A motor's connector box needs a lid that carries two receptacles and keeps water out (IP67). Lengths count from the box's front edge, widths from its centre line, heights from its joint face.

- Box: 61.5 long, 47 wide in front and 45.5 behind. M3 threads at 4 (±13.5), 40 (±19.5) and 57.5 (±19.5).
- Gasket on the joint: 1 mm rubber, to be pressed to 0.8. It lies 1.7 inside the box's edge and passes inside the screws, which stand in notches 3.4 wide, open to the edge; at the two rear screws its whole corner is cut away.
- Power receptacle, centred at 17.5: flange 35 square, M3 screws 27 apart, body 25 across, solder cups 8.5 below its flange. Its flange may sit up to 20 high.
- Brake receptacle at 48.75, 9 off the centre line: M12 shank with a flat 5.25 from its axis, collar 17 across and 1.5 high with an O-ring under it, nut from below. It must not turn.
- About 100 °C; plugs are pulled by hand. 12,000 pieces a year.

The lid is die-cast in A380, which forms plate, tower and cored holes together; drilling and tapping then need one set-up.

The plate is 3 thick, too little for the power receptacle's threads. A tower about 35 square rises 9.9 above the lid's underside and gives 6.5 mm of M3 thread in blind holes. Its 26 mm bore surrounds the solder cups, so they end above the box and leave it free for the leads. The two front screws go through receptacle, tower and lid into the box, and serve both joints.

Under the edge runs a rim 0.8 high. It meets the box metal to metal and stops the gasket at a 20 % squeeze, however hard the screws are tightened.

The brake receptacle's hole has a flat that keys its shank. A recess 1.5 deep sinks the collar flush and gives its O-ring a machined face.

The model, in CadQuery:

```python
"""Connector base, the box's lid.

x runs rearward from 1.5 in front of the box's front edge, y across from its centre line;
z = 0 is the plate's underside, 0.8 above the box's joint face.
"""

import math
import cadquery as cq

DRAFT = 1.5
CLEAR = {2: 2.4, 2.5: 2.9, 3: 3.4, 4: 4.5, 6: 6.6}  # clearance holes
TOWER_TAP = (3, 6.5, 7.5)
PITCH = {2: 0.4, 2.5: 0.45, 3: 0.5, 4: 0.7, 5: 0.8, 6: 1, 12: 1}
FLANGE_T = 12
COLLAR_L = 6
FRAME_L = 62
FRAME_Z = -FLANGE_T - COLLAR_L
HOUSING_Z = FRAME_Z - FRAME_L
FIN_END = 63
BOX_W = 47
BOX_FRONT = 1.5
BOX_TOP = 70
GASKET_GAP = 0.8
BASE_RIM = 1.4
BASE_T, TOWER_W, TOWER_TOP, TOWER_BORE = 3, 35, 80.7, 26
BASE_H = BOX_TOP + GASKET_GAP
POWER_Z = -99
POWER_HOLES = 27
BASE_SCREW_Z, BASE_SCREW_Y = (-121.5, -139), 19.5
BRAKE_PLUG_Z, BRAKE_PLUG_Y = sum(BASE_SCREW_Z) / 2, -9  # a plug's nut of 21 passes between the base's screws
BRAKE_THREAD = 12
BRAKE_FLAT = 5.25
BRAKE_HOLE_PLAY = 0.3
SMALL_COLLAR = (17, 1.5)


def lean(length, angle=DRAFT):
    """How far a drafted wall moves in over that length."""
    return length * math.tan(math.radians(angle))


def square_of(pitch, x=0, y=0):
    return [(x + i * pitch / 2, y + j * pitch / 2) for i in (-1, 1) for j in (-1, 1)]


def tapped_hole(d, thread, drilled):
    """A blind tapped hole from z = 0 down, with the drill's point."""
    core = (d - PITCH[d]) / 2
    return (
        cq.Workplane("XZ")
        .polyline([(0, 0), (d / 2, 0), (d / 2, -thread), (core, -thread), (core, -drilled), (0, -drilled - lean(core, 20))])
        .close()
        .revolve(360, (0, 0), (0, 1))
    )


def box_plan(inset=0):
    """The connector box seen from above: rearward, across."""
    front, rear = BOX_W / 2 - inset, BOX_W / 2 - lean(FIN_END - BOX_FRONT, 0.7) - inset
    x0, x1 = BOX_FRONT + inset, FIN_END - inset
    return (
        cq.Sketch()
        .polygon([(x0, -front), (x1, -rear), (x1, rear), (x0, front), (x0, -front)])
        .vertices("<X")
        .fillet(1)
        .reset()
        .vertices(">X")
        .fillet(2)
        .reset()
    )


def box_screws():
    """Where the connector base is screwed to the box: rearward, across."""
    front = square_of(POWER_HOLES, HOUSING_Z - POWER_Z)[:2]
    return front + [(HOUSING_Z - z, side * BASE_SCREW_Y) for z in BASE_SCREW_Z for side in (-1, 1)]


def screw_tongues(width):
    """A tongue from each of the base's screws out past its edge."""
    tongues = []
    for k, (x, y) in enumerate(box_screws()):
        out = (-4, 0) if k < 2 else (4 * (k > 3), math.copysign(4, y))
        tongues.append(
            cq.Workplane("XY", origin=(x + out[0], y + out[1], 0))
            .rect(width + 2 * abs(out[0]), width + 2 * abs(out[1]))
            .extrude(-GASKET_GAP)
            .edges("|Z")
            .fillet(1.4)
        )
    return tongues


def brake_hole():
    """The cored hole whose flat keys the brake's receptacle."""
    r = (BRAKE_THREAD + BRAKE_HOLE_PLAY) / 2
    flat = BRAKE_FLAT + BRAKE_HOLE_PLAY / 2
    half = math.sqrt(r**2 - flat**2)
    return (
        cq.Workplane("XY", origin=(HOUSING_Z - BRAKE_PLUG_Z, BRAKE_PLUG_Y, 0))
        .moveTo(flat, -half)
        .lineTo(flat, half)
        .threePointArc((-r, 0), (flat, -half))
        .close()
        .extrude(BASE_T, taper=-4)
    )


def base_skin():
    """The connector base as cast: a plate with the power receptacle's tower; below, a rim that sets the gasket's squeeze."""
    tower = TOWER_TOP - BASE_H
    plate = cq.Workplane("XY").placeSketch(box_plan(0.2)).extrude(BASE_T, taper=DRAFT)

    recess = cq.Workplane("XY").placeSketch(box_plan(BASE_RIM)).extrude(-GASKET_GAP)
    for tongue in screw_tongues(CLEAR[3] - 0.4):
        recess = recess.cut(tongue)
    rim = cq.Workplane("XY").placeSketch(box_plan(0.2)).extrude(-GASKET_GAP).cut(recess)

    tower_block = (
        cq.Workplane("XY", origin=(HOUSING_Z - POWER_Z + 0.2, 0, BASE_T))
        .placeSketch(cq.Sketch().rect(TOWER_W - 0.3, TOWER_W + 0.4).vertices().fillet(2.5))
        .extrude(tower - BASE_T, taper=DRAFT)
    )
    bore = cq.Solid.makeCone(
        TOWER_BORE / 2 + lean(tower, 3), TOWER_BORE / 2, tower, cq.Vector(HOUSING_Z - POWER_Z, 0, 0)
    )
    return plate.union(rim).union(tower_block).cut(cq.Workplane(obj=bore)).cut(brake_hole())


screw_holes = (
    cq.Workplane("XY", origin=(0, 0, -GASKET_GAP))
    .pushPoints(box_screws())
    .circle(CLEAR[3] / 2)
    .extrude(TOWER_TOP - BASE_H + GASKET_GAP)
)
base = base_skin().cut(screw_holes)

for x, y in square_of(POWER_HOLES, HOUSING_Z - POWER_Z)[2:]:
    base = base.cut(tapped_hole(*TOWER_TAP).translate((x, y, TOWER_TOP - BASE_H)))

collar_seat = (
    cq.Workplane("XY", origin=(HOUSING_Z - BRAKE_PLUG_Z, BRAKE_PLUG_Y, BASE_T))
    .circle((SMALL_COLLAR[0] + BRAKE_HOLE_PLAY) / 2)
    .extrude(-SMALL_COLLAR[1])
)
base = base.cut(collar_seat)

result = base
```
